The post behind a camera gimbal's roll motor has its wiring in open channels at the back, and they need covering. Datum: the roll axis, on the post's flat rear face, y up.

The post is a 36 mm disc with an 18 mm wide bar going up to y = 55. In its back are a 28 mm round well on the axis and a 4.5 mm channel up the middle. A horizontal arm of the same width sits on top, flush with the face up to y = 60.5, and the channel runs out through its end.

The cover carries no load, but it swings with the gimbal, so keep it light. 8 mm behind the face is free. Dealers must get at the wires. It will see rain. 150 a year.

There is nothing to carry, so this is a flat sheet. I follow the post's own outline, a 36 mm disc and an 18 mm bar with 3.5 mm blends. That leaves a 4 mm land round the well and nearly 7 mm on each side of the channel, enough for thin tape. With tape there are no screws, and a dealer can peel the cover off to change a lead.

The bar runs on to y = 60.5 and so covers the end of the arm as well, where the channel would otherwise stay open.

The sheet is 6061, 0.8 mm thick, and weighs about 4 g. It is laser cut: one closed outline, no holes and no bends. It is anodised against the weather.

The part in OpenSCAD (millimetres):

```openscad
// Post cover.

$fn = 96;

CAMERA_Z = 81;
PLATE_T = 2;
LOWER_Z = 99.5;
STANDOFF_L = 40;
POST_L = 30;
FLOOR_Z = LOWER_Z + PLATE_T;
UPPER_Z = FLOOR_Z + STANDOFF_L;
ROOF_Z = UPPER_Z + PLATE_T;
DECK_Z = ROOF_Z + POST_L;
DAMPER_H = 10;
MOTOR_L = 17;
HANGER_Z = DECK_Z - DAMPER_H - PLATE_T;  // underside of the gimbal plate
CAN_D = 36;
CAN_FLOOR = 1;
LINK_T = 6.5;
SPIGOT_H = 2;
REBATE = 1;
PAN_FACE = HANGER_Z - CAN_FLOOR - MOTOR_L;  // height of the pan rotor's face
PAN_HALF_W = 9;
POST_H = PAN_FACE - SPIGOT_H - LINK_T + REBATE - CAMERA_Z;
COVER_T = 0.8;

// A disc and a bar, blended where they meet.
module keyhole(d, x0, x1, y0, y1, blend = 3.5) {
    offset(r = -blend) offset(delta = blend) union() {
        circle(d = d);
        translate([x0, y0]) square([x1 - x0, y1 - y0]);
    }
}

linear_extrude(COVER_T)
    keyhole(CAN_D, -PAN_HALF_W, PAN_HALF_W, 0, POST_H + LINK_T - REBATE);
```
